An unused card slot at the back of a graphics enclosure is closed by this part, which fits wherever a standard PCI Express bracket does. Each enclosure has three, so we need 60,000 a year. Datum: the point on the bracket's centre line where its rear face meets the underside of its head; x right, y forward, z up, in mm.

- The face lies against a frame at y 0. The opening there is 13 wide, centred at x -1, from z -105.4 to -3.7.
- The head lies on a shelf at z 0, which runs to the rear, under a 6-32 screw at x -9.2, y -5.1.
- The lower end drops through a slot 11.6 wide in a ledge at z -114.7. Standard brackets are 10.2 wide there and end at z -120.
- The next slot is 20.32 away.

It should let air out but admit no finger. The owner removes it by hand with a screwdriver.

The standard bracket sets the outline: 18.4 mm wide, with a 10.2 mm tail at the bottom and a head folded to the rear. The head is 19 mm wide and leaves 1.3 mm to its neighbour. Its screw slot is 4 mm wide and open at the side.

I blank it from 0.8 mm DC01 strip. A press tool then forms it and pierces the vents, and it is powder coated.

A bead 0.6 mm high stiffens the long face. It rises to the rear, into the frame's opening, so the face still lies flat. Air leaves through 75 square holes of 2.4 mm at 3.5 mm pitch, in three columns. The outer columns cut through the bead's sloping edges, so the holes are pierced after the bead is formed; the other way round, forming would pull them out of shape.

The model, in CadQuery:

```python
"""Slot cover. Origin: where its face meets the underside of its head."""

import math

import cadquery as cq

BRACKET = 0.8
UNC_CLEAR = 4
BRACKET_W = 18.4
BRACKET_H = 120
TAIL_W = 10.2
TAIL_H = 7.2
HEAD_L, HEAD_X, HEAD_SCREW = 11.4, (-11.7, 7.3), 5.1  # the bracket's head
BEAD, BEAD_DROP = (93, 6.2, 1.5, 0.6), 52
SQUARE, SQUARE_R, SQUARE_PITCH, SQUARES = 2.4, 0.5, 3.5, (3, 25)


def emboss(body, face, size, sheet):
    """A bead with walls at 45 degrees that rises from a face; size holds for its flat top."""
    length, width, corner, height = size
    root = (
        cq.Sketch()
        .rect(width + 2 * height, length + 2 * height)
        .vertices()
        .fillet(corner + height)
    )
    bead = face.placeSketch(root).extrude(height, taper=45)
    return body.union(bead).cut(bead.translate(face.plane.zDir * -sheet))


half, tail, shoulder = BRACKET_W / 2, TAIL_W / 2, TAIL_H - BRACKET_H
right = [(tail, -BRACKET_H), (tail, shoulder), (half, shoulder + half - tail), (half, -BRACKET)]
cover = (
    cq.Workplane("XZ", origin=(0, BRACKET, 0))
    .polyline(right + [(-x, z) for x, z in reversed(right)])
    .close()
    .extrude(BRACKET)
    .edges("|Y")
    .edges("<<Z[1] or <<Z[2]")
    .fillet(1)
    .edges("|Y")
    .edges("<Z")
    .fillet(1.5)
)

# A square bend along the outer corner, with its leg
radius = 2 * BRACKET
outer_mid = radius * math.sqrt(0.5) - BRACKET
inner_mid = (radius - BRACKET) * math.sqrt(0.5) - BRACKET
bend = (
    cq.Workplane("YZ", origin=(-half, 0, 0))
    .moveTo(BRACKET, -BRACKET)
    .threePointArc((outer_mid, outer_mid), (-BRACKET, BRACKET))
    .lineTo(-BRACKET, 0)
    .threePointArc((inner_mid, inner_mid), (0, -BRACKET))
    .close()
    .extrude(HEAD_X[1] + half)
)
head = (
    cq.Workplane("XY", origin=(HEAD_X[0], BRACKET - HEAD_L, 0))
    .box(HEAD_X[1] - HEAD_X[0], HEAD_L - radius, BRACKET, centered=False)
    .edges("|Z and (<X or <Y)")
    .fillet(0.6)
)
screw_slot = (
    cq.Workplane("XY")
    .center(-half - UNC_CLEAR / 2, -HEAD_SCREW)
    .slot2D(2 * UNC_CLEAR, UNC_CLEAR)
    .extrude(BRACKET)
)
cover = cover.union(bend).union(head).cut(screw_slot)

cover = emboss(cover, cq.Workplane("XZ", origin=(0, 0, -BEAD_DROP)), BEAD, BRACKET)

square = cq.Sketch().rect(SQUARE, SQUARE).vertices().fillet(SQUARE_R)
squares = (
    cq.Workplane("XZ", origin=(0, BRACKET, -BEAD_DROP))
    .rarray(SQUARE_PITCH, SQUARE_PITCH, *SQUARES)
    .placeSketch(square)
    .extrude(3 * BRACKET)
)

result = cover.cut(squares)
```
